- The pivot on which a folding propeller blade swings.
- Two aluminium jaws hold it, 9.8 mm apart. Each has a round seat 8.0 mm across and 1.5 mm deep, on one axis.
- An M5 screw passes through the upper jaw on that axis and screws into the lower one.
- The blade's root is nylon, 8 mm thick, with an 8.1 mm hole. Thin washers and a spring fill the rest of the gap.
- The blade pulls outward with 4.2 kN at 4,500 rpm. It swings by hand when the drone is folded, and trails freely in flight.
- It gets wet with rain and crop chemicals, and isn't greased.
- 1,200 a year.

The screw should only clamp, so the bush takes the whole pull and hands it to both jaws. It is 12.8 mm long: the 9.8 mm gap plus both seats.

Its bore is 5.2 mm, to clear the M5 screw. The outside is ground to 7.97 mm, which slips into the seats with 0.03 mm of play and leaves 0.13 mm in the blade's hole.

With supports 11.3 mm apart and the pull spread over 8 mm, the bending moment is 4,200 x 11.3 / 4 - 4,200 x 8 / 8 = 7,700 N mm. On 41 mm3 that is about 190 MPa, repeated at every flight.

Stainless 420 can be hardened to carry this with a wide margin. It also gives the nylon a hard, smooth surface that needs no grease. The bush is turned and reamed first, then hardened, ground and passivated.

The part in FreeCAD (millimetres):

```python
"""Blade bush."""

import FreeCAD as App
import Part
from FreeCAD import Vector

BUSH_D = 8
BUSH_BORE = 5.2
BUSH_SEAT, BUSH_FIT = 1.5, 0.03                  # the bush stands in both jaws, and bears the blade's pull of 4.2 kN at 4500 rpm
ROOT_T = 8
WASHER_T = 0.5
SPRING_GAP = 0.8
POST_H = ROOT_T + 2 * WASHER_T + SPRING_GAP
BUSH_L = POST_H + 2 * BUSH_SEAT
outside = BUSH_D - BUSH_FIT
bore = BUSH_BORE
length = BUSH_L

result = Part.makeCylinder(outside / 2, length).cut(Part.makeCylinder(bore / 2, length))
Part.show(result)
```
